Two toothed-belt pulleys that must move their loads together are driven by this shaft. Taking its driven end as zero, a universal joint with a 25 mm bore holds the first 32 mm, with an 8 mm cross pin at 16 mm; 25 mm bore bearings with set screws sit at 55.5, 175.5, 1,953.5 and 2,073.5 mm, and 44 mm wide pulleys at 270.5 and 2,168.5 mm are gripped by 25 mm clamping bushes whose screw heads end 16 mm past each pulley's middle. If one belt jams, it pulls 4,200 N on a 48.4 mm radius; speed stays below 60 rpm, and 120 shafts are made a year.

A jammed belt decides the material. The pulley's middle is 95 mm outside its bearing, so the shaft bends with 4,200 x 95 = 399 Nm. On 25 mm diameter, with a modulus of 1,534 mm³, that is 260 MPa. Mild steel would yield; bright C45 bar stands about 400 MPa.

The same jam twists the shaft with 4,200 x 0.0484 = 203 Nm, which raises the combined stress at the bearing to about 284 MPa. At the 8 mm pin hole the twist gives about 91 MPa, and bending there is small.

The bar keeps one diameter, h9, for its full length, so bearings and pulleys slide on from the end. Clamping bushes need no keyways. It is sawn to 2,185.5 mm, which ends it 17 mm past the last pulley's middle: through the whole bush, yet inside the pulley's face.

The ends get 0.5 mm chamfers, and the pin hole is drilled in a jig.

CAD program (build123d, mm):

```python
"""Right transfer shaft."""

from build123d import *

LEAD_CHAMFER = 0.5
SMALL_SHAFT_D = 25
LOW_SHAFT_X = (-2945, 1852)
WORM_X = -573
LOW_JOINT_X, LOW_JOINT = 205, (50, 130, 40, 8)
DOUBLE_JOINT_X = 190
DOUBLE_JOINT = (50, 163, 32, 8)
WAYS = {"+x": (1, 0, 0), "-x": (-1, 0, 0), "+y": (0, 1, 0), "-y": (0, -1, 0), "+z": (0, 0, 1), "-z": (0, 0, -1)}
SIDES = {"+x": "+y", "-x": "-y", "+y": "-x", "-y": "+x", "+z": "+x", "-z": "+x"}
BOTH = (-1, 1)
FROM_ZERO = (Align.CENTER, Align.CENTER, Align.MIN)


def at(x, y, z, way="+z", side=None):
    """A place at which the piece's Z points along way and its X along side."""
    return Location(Plane((x, y, z), WAYS[side or SIDES[way]], WAYS[way]))


def holes(d, places, start=-500, end=500):
    """Holes along the Z of each place; a pair x, y stands for an upright one."""
    with Locations(*((p if isinstance(p, Location) else Pos(*p)) * Pos(0, 0, start) for p in places)):
        Cylinder(d / 2, end - start, align=FROM_ZERO, mode=Mode.SUBTRACT)


def joint_gap(joint):
    return joint[1] / 2 - joint[2]


def joint_pin_at(joint):
    return (joint[1] - joint[2]) / 2


LOW_JOINTS = ((WORM_X - LOW_JOINT_X, LOW_JOINT), (WORM_X + DOUBLE_JOINT_X, DOUBLE_JOINT))
LOW_ENDS = [x + s * joint_gap(joint) for x, joint in LOW_JOINTS for s in BOTH]  # of the left shaft, the worm wheel's shaft and the right shaft
LOW_SPANS = ((LOW_SHAFT_X[0], LOW_ENDS[0]), (LOW_ENDS[3], LOW_SHAFT_X[1]))
LOW_PINS = [x + s * joint_pin_at(joint) for x, joint in LOW_JOINTS for s in BOTH]
d = SMALL_SHAFT_D
span = LOW_SPANS[1]
pin = LOW_JOINT[3]
pins = LOW_PINS

with BuildPart() as part:
    Cylinder(d / 2, span[1] - span[0], align=FROM_ZERO)
    chamfer(part.edges().filter_by(GeomType.CIRCLE), LEAD_CHAMFER)
    holes(pin, [at(0, 0, x - span[0], "+y") for x in pins if span[0] < x < span[1]])

result = part.part
```
